A drone's 0.52 kg battery hangs from this part and must slide in from the rear, lock by itself and come out by hand. Measured from the pack's front face and down from the belly, the pack is 120 mm long and has a slot along its top: 9.4 mm wide down to 5.5 mm, then 15.4 mm wide down to 8.8 mm. Two M3 countersunk screws come up into the hull 13 and 88 mm behind the front face. A hard landing loads the pack with 15 N in any direction. Behind the pack there is free space for a thumb. Each aircraft has two, so 2,000 are needed a year.

The slot asks for a T rail: a 9 mm neck and a 15 mm head, 3 mm thick. The head's rear end tapers to 1 mm over 12 mm, so a pack that comes in low is lifted onto it.

The latch is a tongue moulded in one with the rail, which saves a spring and its assembly. It is 2.2 mm thick and springs over 27.6 mm. Its hook stands 0.6 mm behind the seated pack and overlaps it by 1.7 mm. Lifting it 2 mm strains the root by 1.5 x 2.2 x 2 / 27.6² = 0.9%, which glass-filled nylon bears. The ramped tip reaches 14.6 mm past the pack: the pack pushes it up on the way in, and a thumb does so to release it.

Pockets from below leave 1.8 mm neck walls, so the thick neck doesn't sink as it cools. The screw heads are countersunk into the underside, clear of the sliding pack.

The part in FreeCAD (millimetres):

```python
"""Battery rail. A T rail under the belly; the springy tongue at its rear latches the battery.

x runs to the rear from a point 43 mm behind the seated pack's front face; z runs up from the belly.
"""

import FreeCAD as App
import Part
from FreeCAD import Vector

CLEAR = {2: 2.4, 2.5: 2.9, 3: 3.4, 4: 4.5, 6: 6.6}  # clearance drills
WALL = 1.6
RAIL_X = (-30, 45)
BATTERY_X = -43
BATTERY_SIZE = (120, 41, 57)
RAIL_H, RAIL_NECK, RAIL_HEAD, RAIL_LEDGE, BELLY_GRIP = 8.5, 9, 15, -5.5, 8
LATCH_T, LATCH_HOOK, LATCH_PLAY, RAIL_LEAD = 2.2, 2, 0.6, 3


def outline(points):
    return Part.Face(Part.makePolygon([*points, points[0]]))


def side_prism(points, half_width):
    """A side view of (x, z) points, extruded to both sides of the middle plane."""
    face = outline([Vector(x, -half_width, z) for x, z in points])
    return face.extrude(Vector(0, 2 * half_width, 0))


def pad(x, y, length, width, radius, z):
    """The wire of a rectangle with round corners, centred on (x, y)."""
    dx, dy = length / 2 - radius, width / 2 - radius
    arcs = [Part.makeCircle(radius, Vector(x + i * dx, y + j * dy, z), Vector(0, 0, 1), angle, angle + 90)
            for i, j, angle in ((-1, -1, 180), (1, -1, 270), (1, 1, 0), (-1, 1, 90))]
    edges = []
    for arc, following in zip(arcs, arcs[1:] + arcs[:1]):
        edges += [Part.makeLine(arc.Vertexes[-1].Point, following.Vertexes[0].Point), following]
    return Part.Wire(edges)


def mirrored(points):
    return points + [(x, -y) for x, y in reversed(points)]


def block(x, y, z, radius):
    """A prism between pairs of limits, with round upright corners."""
    wire = pad(sum(x) / 2, sum(y) / 2, abs(x[1] - x[0]), abs(y[1] - y[0]), radius, z[0])
    return Part.Face(wire).extrude(Vector(0, 0, z[1] - z[0]))


def turned(outer):
    """A round piece from its half section; the list of (radius, z) rises."""
    points = [*outer, (0, outer[-1][1]), (0, outer[0][1])]
    return outline([Vector(r, 0, z) for r, z in points]).revolve(Vector(0, 0, 0), Vector(0, 0, 1), 360)


RAIL_FRONT, RAIL_ROOT, LATCH_X = BATTERY_X + 2, RAIL_X[1] + 5, BATTERY_X + BATTERY_SIZE[0] + LATCH_PLAY
LATCH_TIP = LATCH_X + 14
LATCH_RAMP = [(LATCH_X + 1, -RAIL_H - LATCH_HOOK), (LATCH_TIP, RAIL_LEAD - RAIL_H)]


def rail_recesses():
    """Pockets between the screws keep the rail's walls even."""
    start, pitch = RAIL_X[0] + 4.2, (RAIL_X[1] - RAIL_X[0] - 6.8) / 3
    recesses = []
    for x, length in [(RAIL_FRONT + 2, 4.8)] + [(start + k * pitch, pitch - WALL) for k in range(3)]:
        recesses.append(Part.makeLoft([pad(x + length / 2, 0, length - less, 5.4 - less, 1, z)
                                       for z, less in ((-RAIL_H, 0), (-2, 0.3))], True, False))
    screw = turned([(3.36, -RAIL_H), (3.36, -BELLY_GRIP), (1.76, 1.6 - BELLY_GRIP), (CLEAR[3] / 2, 0)])
    recesses += [screw.translated(Vector(x, 0, 0)) for x in RAIL_X]
    return recesses


front, root, tip, neck = RAIL_FRONT, RAIL_ROOT, LATCH_TIP, RAIL_NECK / 2

side = [(root - 1, -RAIL_H), (LATCH_X, -RAIL_H), (LATCH_X, -RAIL_H - LATCH_HOOK), *LATCH_RAMP,
        (tip, RAIL_LEAD + 1.5 - RAIL_H), (LATCH_X + 6, LATCH_T - RAIL_H), (root - 1, LATCH_T - RAIL_H)]
plan = mirrored([(root - 1, neck - 0.5), (tip - 8, neck - 0.5), (tip, neck - 2.5)])  # the tip is a wedge from below and from both sides
tongue = side_prism(side, neck).common(
    outline([Vector(x, y, -2 * RAIL_H) for x, y in plan]).extrude(Vector(0, 0, 2 * RAIL_H)))

head = [(front, -RAIL_H), (root, -RAIL_H), (root, 1 - RAIL_H), (root - 4 * RAIL_LEAD, RAIL_LEDGE), (front, RAIL_LEDGE)]
rail = side_prism(head, RAIL_HEAD / 2)  # its ramp lifts a battery that comes in low
rail = rail.common(block((front, root), (-RAIL_HEAD / 2, RAIL_HEAD / 2), (-RAIL_H, 0), 2.5))
web = Part.makeLoft([pad((front + root) / 2, 0, root - front - 0.4 - less, RAIL_NECK - less, 1, z)
                     for z, less in ((-RAIL_H, 0), (0, 0.25))], True, False)
rail = rail.fuse(web).removeSplitter()
rail = rail.fuse(tongue).removeSplitter()
rail = rail.cut(rail_recesses()).removeSplitter()

result = rail
Part.show(result)
```
